- The struck member of a robot's swivel stop. It must let the turret reach 171° either way and then give way against a bumper.
- Origin: swivel axis at floor level, mm.
- Pocket: x = −184 to −146, y = ±89.6, floor at z = 126; a lid closes it at z = 166 outside R164.
- Two bumpers, 30 × 30 in section and 60 long, fill the pocket's ends.
- Turret pin: Ø20 on R150, lower end at z = 168 with a 2 mm chamfer, coming from either side. Turret underside: z = 180.
- Blow: 18 kN, up to 27 of travel.
- Coolant can reach it.
- One per robot, 400 robots a year.

The pin must touch when its centre is 150 × sin 9° = 23.5 mm off the middle. Less its 10 mm radius, that makes the tooth 27 mm long.

The tooth rises to z = 179, 1 mm under the turret, and so meets 9 mm of the pin above its chamfer. It is 9.8 mm thick. At 18 kN, acting 8.7 mm above the body, it bends with 18,000 × 8.7 / (9.8 × 27² / 6) = 132 MPa. The contact line lies only 2 mm from the tooth's inner edge, so I want a hard steel: 42CrMo4, milled from flat bar and hardened to 48 HRC. In sharp inner corners at the tooth's foot, so hard a steel can crack in the quench or under a blow. They therefore have a 1 mm radius; it ends at z = 166.8, still 1.2 mm under the pin. It runs out through the slide's inner face, so the tooth's two upright edges there are square and only deburred.

The body is 60 mm long, which squeezes each bumper by 0.4 mm and stops rattle. It has 0.2 mm of play at each side and under the lid. Rust from the coolant could fill that and jam the slide, so it is blackened, and its sliding faces get water-resistant grease when it is fitted. Its broad ends back the whole section of the bumpers.

CAD program (CadQuery, mm):

```python
"""Stop slide."""

import cadquery as cq

LEAD_IN = 0.5

TRACK_Z = 166
STOP_BACK = -184
STOP_FRONT = -146
STOP_FLOOR = 126
SLIDE_L, SLIDE_PLAY, TOOTH_T, TOOTH_L, TOOTH_TOP = 60, 0.2, 10, 27, 179
TOOTH_FOOT = 1  # radius against cracks; it ends 1.2 mm under the turret's pin

slide = (
    cq.Workplane("XY", origin=((STOP_BACK + STOP_FRONT) / 2, 0, STOP_FLOOR))
    .rect(STOP_FRONT - STOP_BACK - 2 * SLIDE_PLAY, SLIDE_L)
    .extrude(TRACK_Z - SLIDE_PLAY - STOP_FLOOR)
    .edges("|Z")
    .fillet(2)
)

# Square at the front, where the foot's radius runs out through the slide's face
tooth = (
    cq.Workplane("XY", origin=(STOP_FRONT - TOOTH_T, 0, STOP_FLOOR))
    .box(TOOTH_T - SLIDE_PLAY, TOOTH_L, TOOTH_TOP - STOP_FLOOR, centered=(False, True, False))
    .edges("|Z and <X")
    .fillet(LEAD_IN)
)

slide = slide.union(tooth)
slide = slide.edges(
    cq.selectors.BoxSelector(
        (STOP_FRONT - TOOTH_T - 1, -TOOTH_L / 2 - 1, TRACK_Z - 1),
        (STOP_FRONT, TOOTH_L / 2 + 1, TRACK_Z),
    )
).fillet(TOOTH_FOOT)

result = slide
```
